In this press the hydraulic jack itself travels down with the pressing nose, and the carriage is the crosspiece that carries it between the uprights. From the centre line, the uprights' inner edges are at 250 mm and the inside of their webs at 291.5 mm, though a web may stand 2 mm nearer. They are 100 mm deep, with about 85 mm clear inside.

The jack stands on top, held from below by two M8 screws 42 mm either side of centre. Under it sits a 55 mm nose boss, located by a 12 mm spigot 2 mm long. Two springs pull up at 192 mm either side, with up to 403 N each, and four guide strips on its long sides run along the uprights. The pressing force, 196 kN, passes straight from jack to boss. We make 3,000 a year.

Only the middle sees the big force, and there the carriage is just a layer between jack and boss. Over the boss's 55 mm, less the spigot hole, 196 kN gives 87 MPa, so S235 sheet of 2.5 mm is enough.

The rest is a light beam. The springs bend it with 403 N × 192 mm = 77 N m. Folded into a channel 86 mm wide and 45 mm deep, it bears about 30 MPa. The flanges point down, which leaves the top flat for the jack and room between them for boss and screw heads.

The folded part is 488 mm long and stops 6 mm short of each upright. The back alone runs on as a 50 mm wide tongue into the upright, ending 3 mm from the web, so a web that stands 2 mm nearer still clears. Laser cutting makes tongues and holes in the same blank: 13 mm for the spigot and 9 mm for the screws.

CAD program (CadQuery, mm):

```python
"""Carriage. A folded channel along x, its back on z = 0, flanges down; at each end its back runs on into the upright as a tongue."""

import cadquery as cq

UPRIGHT_CHANNEL_WIDTH, UPRIGHT_CHANNEL_WEB = 46, 4.5  # GOST 8240 No. 10P, with parallel flanges
CLEAR_WIDTH = 500
FRAME_X = CLEAR_WIDTH / 2 + UPRIGHT_CHANNEL_WIDTH
WEB_X = FRAME_X - UPRIGHT_CHANNEL_WEB
M8_HOLE = 9
CARRIAGE_L = 488
CARRIAGE_W = 86
CARRIAGE_H = 45
CARRIAGE_T, CARRIAGE_R = 2.5, 2.5
TONGUE_PLAY = 3  # bolt holes and rolling may bring each web 2 nearer
TONGUE_X, TONGUE_W, TONGUE_R = WEB_X - TONGUE_PLAY, 50, 3
JACK_SCREW_X = 42
BOSS_SPIGOT_D = 12
BOSS_HOLE = BOSS_SPIGOT_D + 1

inside = (
    cq.Workplane("XY", origin=(0, 0, -CARRIAGE_H))
    .box(CARRIAGE_L, CARRIAGE_W - 2 * CARRIAGE_T, CARRIAGE_H - CARRIAGE_T, centered=(True, True, False))
    .edges("|X and >Z")
    .fillet(CARRIAGE_R)
)
tongues = (
    cq.Workplane("XY")
    .rect(2 * TONGUE_X, TONGUE_W)
    .extrude(-CARRIAGE_T)
    .edges("|Z")
    .fillet(TONGUE_R)
)
carriage = (
    cq.Workplane("XY", origin=(0, 0, -CARRIAGE_H))
    .box(CARRIAGE_L, CARRIAGE_W, CARRIAGE_H, centered=(True, True, False))
    .edges("|X and >Z")
    .fillet(CARRIAGE_R + CARRIAGE_T)
    .cut(inside)
    .union(tongues)
    .faces(">Z")
    .workplane(origin=(0, 0, 0))
    .hole(BOSS_HOLE)
    .faces(">Z")
    .workplane(origin=(0, 0, 0))
    .pushPoints([(-JACK_SCREW_X, 0), (JACK_SCREW_X, 0)])
    .hole(M8_HOLE)
)

result = carriage
```
